Design the top of the fork over a rover's middle wheel. The tyre is 175 mm across and 80 mm wide; measure from its mid-plane and axle. The bridge's top face must be 117 mm above the axle, where a 32 mm wide suspension block sits, centred 52.9 mm inboard. The block has two M5 threads 12 mm ahead of the axle line, 8 mm either side of its centre.

The legs are 42 mm wide and 8 mm thick. The outer one's inner face is 50 mm outboard and the inner one's 80 mm inboard. Each has two M5 clearance holes at ±7 mm and two 5 mm dowel holes at ±16 mm, 112 mm above the axle. The outer leg pushes up with up to 250 N and outward with 100 N, at axle height. Left and right wheels should take the same piece. Two a year.

The legs fix the length at 130 mm and the width at 42 mm. I mill the bridge from 6061 flat bar, 10 mm thick, which leaves 19.5 mm over the tyre and puts the end holes at mid-thickness.

Each end has two pressed 5 mm dowels, which line up the leg and keep it from swinging fore and aft, and two M5 threads 12 mm deep. Their screws keep the outer leg from tipping outward about the bridge's top edge, 5 mm above them: 250 N at 4 mm and 100 N at 117 mm make 12.7 N m, or about 1.3 kN a screw. Tightened to 4 N m, each clamps with about 4 kN, so the leg stays put.

Over the tyre, a 28 x 46 mm window saves about 35 g and leaves two 7 mm rails. The outer leg's 250 N acts 77 mm from the window's inboard end, and its 100 N acts 112 mm below: together 30 N m, or about 130 MPa in the rails, half of 6061's yield.

Turned round for the other side, the bridge would have its block holes behind the axle. So I drill a pair ahead and a pair behind, and one piece fits both sides.

The model, in build123d:

```python
"""Middle bridge. +y is inboard."""

from build123d import *

PITCH = {2: 0.4, 2.5: 0.45, 3: 0.5, 4: 0.7, 5: 0.8, 6: 1.0, 8: 1.25, 10: 1.5, 12: 1.75}  # ISO metric coarse
CLEAR = {2: 2.4, 2.5: 2.9, 3: 3.4, 4: 4.5, 5: 5.5, 6: 6.6, 8: 9.0}  # ISO 273 medium
DOWEL_PRESS = 4.98
DOWEL_L = 16
ROCKER_Y = 245
MIDDLE_Y = 332
FORK_HALF = 50
LEG_W = 42
LEG_T = 8
BRIDGE_T, BRIDGE_SCREW_X, BRIDGE_DOWEL_X = 10, 7, 16
MIDDLE_INNER = 80  # the inner leg's face, inboard of the wheel's centre
SOCKET_W = 32
TAIL_W = 36.2
ARM_Y = ROCKER_Y + (TAIL_W + SOCKET_W) / 2
BLOCK_SCREWS = [(-12, -8), (-12, 8)]
Y = Vector(0, 1, 0)
Z = Vector(0, 0, 1)
UP = (Align.CENTER, Align.CENTER, Align.MIN)


def block(xs, ys, zs, mode=Mode.ADD):
    with Locations((min(xs), min(ys), min(zs))):
        Box(*(abs(b - a) for a, b in (xs, ys, zs)), align=Align.MIN, mode=mode)


def bore(points, way, d, depth, lead_in=0):
    """Holes that start at the points and run along way."""
    with Locations(*[Plane(p, z_dir=way) for p in points]):
        Cylinder(d / 2, depth, align=UP, mode=Mode.SUBTRACT)
        if lead_in:
            Cone(d / 2 + lead_in, d / 2, lead_in, align=UP, mode=Mode.SUBTRACT)


def tapped(points, way, d, depth):
    """Blind threads, drilled three pitches deeper."""
    bore(points, way, d, depth)
    bore(points, way, d - PITCH[d], depth + 3 * PITCH[d])


def bridge_bar(y0, y1):
    """A bridge, its top face at z = 0. At each end two dowels line up a leg and keep it from swinging fore and aft, and two screws keep it from tipping outward."""
    block((-LEG_W / 2, LEG_W / 2), (y0, y1), (-BRIDGE_T, 0))
    for y, way in ((y0, Y), (y1, -Y)):
        tapped([(s * BRIDGE_SCREW_X, y, -BRIDGE_T / 2) for s in (-1, 1)], way, 5, 12)
        bore([(s * BRIDGE_DOWEL_X, y, -BRIDGE_T / 2) for s in (-1, 1)], way, DOWEL_PRESS, DOWEL_L - LEG_T)


with BuildPart() as bridge:
    bridge_bar(-FORK_HALF, MIDDLE_INNER)
    with BuildSketch():
        RectangleRounded(28, 46, 3.5)
    extrude(amount=-BRIDGE_T, mode=Mode.SUBTRACT)
    bore([(s * x, MIDDLE_Y - ARM_Y + y, 0) for x, y in BLOCK_SCREWS for s in (-1, 1)], -Z, CLEAR[5], BRIDGE_T)  # a pair for each hand

result = bridge.part
```
